- Stiffens the lower part of a sliding gate that holds back balls in a robot.
- Gate: ABS sheet, 273 mm wide, 80 mm high, 3 mm thick. Datum: its lifting pin, on the middle line, 7 mm below the top edge.
- Balls strike near the lower edge from inside, with up to 10 N. This part goes on the outside.
- Side guides hold the gate's edges and begin 132 mm from the middle line.
- The pin's nut stands out on the same face.
- The gate rises 93 mm and should stay light for its small servo.
- One a year; indoors.

The gate bends between its guides, and thickness counts by the cube. A 2 mm strip on the 3 mm sheet makes that band (5 / 3)³ = 4.6 times as stiff. I choose ABS because it bonds to the gate's own ABS and adds only about 16 g. It is laser cut.

The strip is flush with the gate's lower edge, where the balls strike, and 45 mm high, so it ends 28 mm below the pin and leaves the nut free. The worst place for 10 N is the strip's short end, 73 mm from a guide, where the band is 3 mm thick again: 10 × 73 × 191 / 264 = 528 N·mm over 45 × 3² / 6 = 67.5 mm³, or 7.8 MPa, which ABS stands.

It is 169 mm long, from 110 mm on one side of the pin to 59 mm on the other, clear of both guides. Beyond its short end the gate stays 3 mm thick and bends more.

The model, in build123d:

```python
"""Gate stiffener. Along the gate's lower edge, where the balls strike."""

from build123d import *

GAUGE = 7
SHEET_T = 2
SERVO_SPAN = (-110, 59)
GATE_H = 80
STIFFENER_H = 45
Z = Vector(0, 0, 1)


def outline(points, plane=Plane.XY):
    """A polygon; a third number rounds that corner."""
    with BuildSketch(plane) as sketch:
        Polygon(*[p[:2] for p in points], align=None)
        for x, y, radius in (p for p in points if len(p) > 2):
            fillet(sketch.vertices().sort_by_distance((x, y, 0))[0], radius)
    return sketch.sketch


(left, right), low = SERVO_SPAN, GAUGE - GATE_H
with BuildPart() as part:
    extrude(outline([(left, low, 1), (right, low, 1), (right, low + STIFFENER_H, 1), (left, low + STIFFENER_H, 1)]), SHEET_T, dir=Z)

result = part.part
```
